This piece carries the turning of a toy's waist from the gearbox up to the figure. Heights are measured from the top face of the waist shaft, on the common axis.

- Waist shaft: 5.3 mm across with flats 4.1 mm apart at its end, slightly thicker downward. A pilot in it takes a 2.3 × 10 mm tapping screw, head 4.4 mm.
- A coil spring, 9 mm outside and 7.4 mm inside, ends at −3.7 mm and pushes up with 11 N. This piece must hold it down and centred.
- Acetal gearbox lid: bore 9.1 mm from −0.7 to +2.4 mm, which guides this piece, with a lead-in that starts at −1.9 mm. Below that the room is 18 mm wide.
- Figure: a socket with two flats 7.2 mm apart in a 9 mm round, mouth at +6.8 mm, 8.8 mm deep, narrowing by 0.2 mm. It is lowered on without a view of the joint.
- Torque 38 mN·m at most, at 19 rpm, greased. A few degrees of backlash do no harm.
- 200,000 a year.

Four jobs lie on one axis: hold the spring, run in the lid, drive the figure and grip the shaft. One moulding does them all. PA6 runs well in the acetal lid.

A 12 mm flange, 1.4 mm thick, takes the spring, and a spigot 7.3 mm across below it centres the coil. Above the flange comes the 9 mm journal. The upper end has two flats 7 mm apart that taper with the draft to 6.8 mm, as the socket narrows too. They overlap the socket by 5.8 mm, bevel included. Their contact edges lie about 5.3 mm apart, so 38 mN·m gives a pair of forces of 7 N.

A 25° bevel at the tip leads the figure on.

The keyed bore below fits the shaft's flats. The screw sits on a 1.4 mm floor at the bottom of a well that runs through the driving end. The wall beside the flats stays about 1 mm thick there.

CAD program (build123d, mm):

```python
"""Coupling. The top face of the waist shaft lies at z = 47.8."""

import math
from build123d import *

S = "smooth"  # marks a point that a curve runs through; all other points are corners
DRAFT = 1  # degrees
RIB_DRAFT = 0.6
CLEAR_D = 2.5
WELL_D = 4.9
GEAR_W = 2
GEAR_Z = 26.7
GEAR_GAP = 0.4
CLUTCH_T = 1.4
WAIST_GEAR_W = 2.4
WAIST_SHAFT_D = 5.6
WAIST_FLATS = 4.4
SPRING_D = 9
SPRING_WIRE = 0.8
SPRING_L = 7.3
COUPLING_D = 9
COUPLING_AF = 7
COUPLING_Z = (47.8, 50.8, 60.4)


def rect(x0, x1, y0, y1):
    return [(x0, y0), (x1, y0), (x1, y1), (x0, y1)]


def polar(r, angle, centre=(0, 0)):
    return centre[0] + r * math.cos(math.radians(angle)), centre[1] + r * math.sin(math.radians(angle))


def lean(height, angle=DRAFT):
    return height * math.tan(math.radians(angle))


def shifted(outline, inset):
    """An outline moved inward."""
    spots = [Vector(p[0], p[1]) for p in outline]
    hand = math.copysign(1, sum(a.cross(b).Z for a, b in zip(spots, spots[1:] + spots[:1])))
    normals = [Vector(0, 0, hand).cross(b - a).normalized() for a, b in zip(spots, spots[1:] + spots[:1])]
    moved = [spot + (m + n) * (inset / (1 + m.dot(n))) for spot, m, n in zip(spots, normals[-1:] + normals, normals)]
    return [(spot.X, spot.Y, *p[2:]) for spot, p in zip(moved, outline)]


def loop(spots, like):
    """A closed wire through spots, with the corners and the spacing of the outline like."""
    spots, count = [Vector(p) for p in spots], len(like)
    corners = [k for k, p in enumerate(like) if S not in p]
    edges = []
    for a, b in zip(corners or [0], [*corners[1:], corners[0] + count] if corners else [count]):
        run, steps = [spots[k % count] for k in range(a, b + 1)], [0]
        for k in range(a, b):
            steps.append(steps[-1] + math.dist(like[k % count][:2], like[(k + 1) % count][:2]))
        ways = None if corners else [(run[1] - run[-2]) / (steps[1] + steps[-1] - steps[-2])] * 2
        edges.append(Edge.make_line(*run) if len(run) == 2 else Edge.make_spline(run, ways, parameters=steps, scale=False))
    return Wire(edges)


def flat(outline, z=0, inset=0):
    return loop([(p[0], p[1], z) for p in shifted(outline, inset)], outline)


def prism(outline, z0, z1, inset=0, draft=DRAFT):
    """An outline drawn from z0 to z1; it narrows toward z1."""
    return Solid.make_loft([flat(outline, z0, inset), flat(outline, z1, inset + lean(abs(z1 - z0), draft))], ruled=True)


def post(at, d, z0, z1, draft=RIB_DRAFT):
    """A round post or hole, d across at its tip z1 and wider at its root z0."""
    plane, high = Plane((*at, z0), z_dir=(0, 0, z1 - z0)), abs(z1 - z0)
    return Solid.make_cone(d / 2 + lean(high, draft), d / 2, high, plane) if draft else Solid.make_cylinder(d / 2, high, plane)


def turned(profile, axis=Axis.Z):
    """A profile of (radius, place along the axis) revolved."""
    out = Vector(0, 0, -1) if axis.direction.Z == 0 else Vector(1, 0, 0)
    return Solid.revolve(Face(loop([axis.position + out * p[0] + axis.direction * p[1] for p in profile], profile)), 360, axis)


def cut(*tools):
    """A tool is a solid, or a pattern of them in a list."""
    for tool in tools:
        add(tool, mode=Mode.SUBTRACT)


def fitted(outline, z0, z1, inset=0):
    """An outline drawn from z0 to z1 with the least draft."""
    return prism(outline, z0, z1, inset, RIB_DRAFT)


UPPER_GEAR_Z = GEAR_Z + GEAR_W + GEAR_GAP
CLUTCH_Z = UPPER_GEAR_Z + GEAR_W + 0.5
WAIST_GEAR_Z = CLUTCH_Z + CLUTCH_T
DISC_Z = WAIST_GEAR_Z + WAIST_GEAR_W
SPRING_Z = DISC_Z + CLUTCH_T
COUPLING_FLANGE_Z = SPRING_Z + SPRING_L


def keyed(z0, z1, inset=0):
    """The waist shaft's end with its two flats."""
    r, y = WAIST_SHAFT_D / 2, WAIST_FLATS / 2
    x = math.sqrt(r * r - y * y)
    return post((0, 0), 2 * (r - inset - lean(z1 - DISC_Z, RIB_DRAFT)), z0, z1) & fitted(rect(-2 * x - 1, 2 * x + 1, -y, y), z0, z1, inset + lean(z0 - DISC_Z, RIB_DRAFT))


def two_flats(play=0):
    """The outline of the coupling's driving end, which passes through the lid's bore."""
    r = (COUPLING_D - 0.2 + play) / 2
    half = math.degrees(math.asin((COUPLING_AF + play) / 2 / r))
    return [(*polar(r, side + k * half / 2), *[S][:abs(k) < 2]) for side in (0, 180) for k in range(-2, 3)]


(floor, journal, top), z, seat = COUPLING_Z, COUPLING_FLANGE_Z, SPRING_D / 2 - SPRING_WIRE - 0.05
with BuildPart() as coupling:
    add(turned([(0, z - 1.5), (seat - 0.05, z - 1.5), (seat, z), (SPRING_D / 2 + 1.5, z), (SPRING_D / 2 + 1.5, z + CLUTCH_T), (COUPLING_D / 2, z + CLUTCH_T), (COUPLING_D / 2 - 0.06, journal), (0, journal)]))
    add(fitted(two_flats(), journal - 0.5, top - 0.6))
    add(prism(two_flats(), top - 0.6, top, lean(top - journal - 0.1, RIB_DRAFT), 25))
    cut(keyed(z - 2, floor, -0.05), post((0, 0), WELL_D - 0.3, top + 1, floor + CLUTCH_T), post((0, 0), CLEAR_D, floor - 1, floor + 2, 0))

result = coupling.part
```
